A breaker's handle sits on a U-shaped steel yoke that rocks on two studs, one on each side plate of the mechanism.

- Side plate: steel, 1.5 mm thick, with a 3.1 mm hole on the yoke's axis.
- Yoke leg: 1.5 mm thick, running 0.2 to 1.7 mm off the plate's outer face. It sits astride the stud with an open slot 5.15 mm wide and rocks through 31°, for 10,000 operations.
- Load on each stud: up to 80 N from a main spring, which holds the slot on the stud, and 60 N across it when someone forces the handle.
- Outside, the case wall is 2.3 mm from the plate. Inside, the end of a moving pin sweeps past 1.3 mm from the plate.
- Indoor air at 40 °C.
- 120,000 studs a year.

The stud has to be a bearing on one side of a thin plate and stay nearly flush on the other.

I cold head it from 3 mm C10C wire and zinc plate it. The bearing is 5 mm across and 1.8 mm long, so it reaches 0.1 mm past the yoke leg and still clears the case wall by 0.5 mm. It takes 1.8 x 5² / 3² = 5 mm of wire, a modest upset.

A 3 mm tenon passes through the plate and is riveted over. The steel is left soft for that. The rivet head is 4.5 mm across and 0.8 mm high, which leaves 0.5 mm to the pin that sweeps past.

The two loads add up to √(80² + 60²) = 100 N, acting 0.95 mm from the plate. In the tenon that is 100 x 0.95 / 2.65 = 36 MPa of bending, so soft steel is enough.

The model, in CadQuery:

```python
"""Yoke stud."""

import cadquery as cq

SHEET = 1.5
PIN_D = 3
STUD_D = 5
RIVET_HEAD_D = 4.5
RIVET_HEAD_H = 0.8


def rivet_head(z, way, riveted):
    """The end of a tenon, before or after it is riveted over."""
    d = RIVET_HEAD_D if riveted else PIN_D
    height = RIVET_HEAD_H * (RIVET_HEAD_D / d) ** 2
    return cq.Workplane("XY", origin=(0, 0, z)).circle(d / 2).extrude(way * height)


riveted = True

stud = (
    cq.Workplane("XY")
    .circle(STUD_D / 2)
    .extrude(SHEET + 0.3)
    .union(cq.Workplane("XY").circle(PIN_D / 2).extrude(-SHEET))
    .union(rivet_head(-SHEET, -1, riveted))
)

result = stud
```
